A motor hangs upside down under the tip of a drone's arm, and needs a bracket to a channel that is already there. With z up along the motor's axis and x along the arm, and the origin on the arm tube's axis:

- The existing channel's flanks have outer faces at y = ±35, with M4 threads at x = ±15, z = −20.
- Speed controllers stand out from these flanks, down to z = −9.
- The motor's foot, 62 mm across, bears at z = −50. It has four M4 threads on a 40 mm circle, and in its middle a turning 12 mm shaft, whose end stands 1 mm behind the foot's face.

The motor pushes up with as much as 147 N and twists with 5.7 N m. Spray and wash water reach the bracket. It must come off with its motor for service. Three a drone make 72 a year.

The bracket is a U that slips over the existing flanks from below, so four screws release it together with its motor. It is laser-cut from 2 mm 5052-H32 and folded twice; bright 5052 stands the wet.

Its flanges are 70.5 mm apart inside. That leaves 0.25 mm a side over the 70 mm channel, which the screws close. They end at z = −10, 1 mm below the controllers.

The web is 80 mm long, so it carries the whole 62 mm foot. Taken as a strip on a 70 mm span with the load in its middle, it sees 147 × 70 / 4 = 2,570 N mm. Beside the centre hole 64 mm of width remain, or 43 mm³, which gives 60 MPa, a third of the alloy's yield.

The centre hole is 15.8 mm, so that the web cannot touch the turning shaft's end.

The part in OpenSCAD (millimetres):

```openscad
// Lower channel.

$fn = 96;

CLEAR_4 = 4.5;
SHEET_T = 2;
WEB_W = 62;
LOWER_L = 80;
LOWER_Z = -50;
LOWER_FLANGE_Z = -10;
CHANNEL_PLAY = 0.25;
CHANNEL_SCREW = 15;
CHANNEL_SCREW_Z = -20;
FLANGE_Y = WEB_W / 2 + 2 * SHEET_T;  // outside of the upper channel
BASE_PCD = 40;
BEARING_RACE = 15.8;
BOTH = [-1, 1];

CORNER = 3;
half = FLANGE_Y + CHANNEL_PLAY - SHEET_T;
end = LOWER_L / 2;
flange_foot = LOWER_Z + 2 * SHEET_T;
eps = 0.01;

// A filled U in y and z, its bottom corners rounded about the bend axes.
module trough(radius, top) {
    hull() {
        for (side = BOTH)
            translate([side * half, flange_foot]) circle(radius);
        translate([-half - radius, flange_foot])
            square([2 * (half + radius), top - flange_foot]);
    }
}

// The bent sheet, seen along x.
module section() {
    difference() {
        trough(2 * SHEET_T, LOWER_FLANGE_Z + eps);
        trough(SHEET_T, LOWER_FLANGE_Z + 2 * eps);
    }
}

// The flanges in x and z, with rounded top corners and screw holes.
module side_view() {
    difference() {
        hull() {
            for (i = BOTH)
                translate([i * (end - CORNER), LOWER_FLANGE_Z - CORNER]) circle(CORNER);
            translate([-end, LOWER_Z - eps]) square([LOWER_L, SHEET_T]);
        }
        for (i = BOTH)
            translate([i * CHANNEL_SCREW, CHANNEL_SCREW_Z]) circle(d = CLEAR_4);
    }
}

module motor_seat_holes() {
    circle(d = BEARING_RACE);
    for (angle = [45 : 90 : 315])
        rotate(angle) translate([BASE_PCD / 2, 0]) circle(d = CLEAR_4);
}

module lower_channel() {
    difference() {
        intersection() {
            rotate([90, 0, 90])
                linear_extrude(LOWER_L + 2 * eps, center = true) section();
            rotate([90, 0, 0])
                linear_extrude(2 * (half + 2 * SHEET_T + eps), center = true) side_view();
        }
        translate([0, 0, LOWER_Z - eps])
            linear_extrude(SHEET_T + 2 * eps) motor_seat_holes();
    }
}

lower_channel();
```
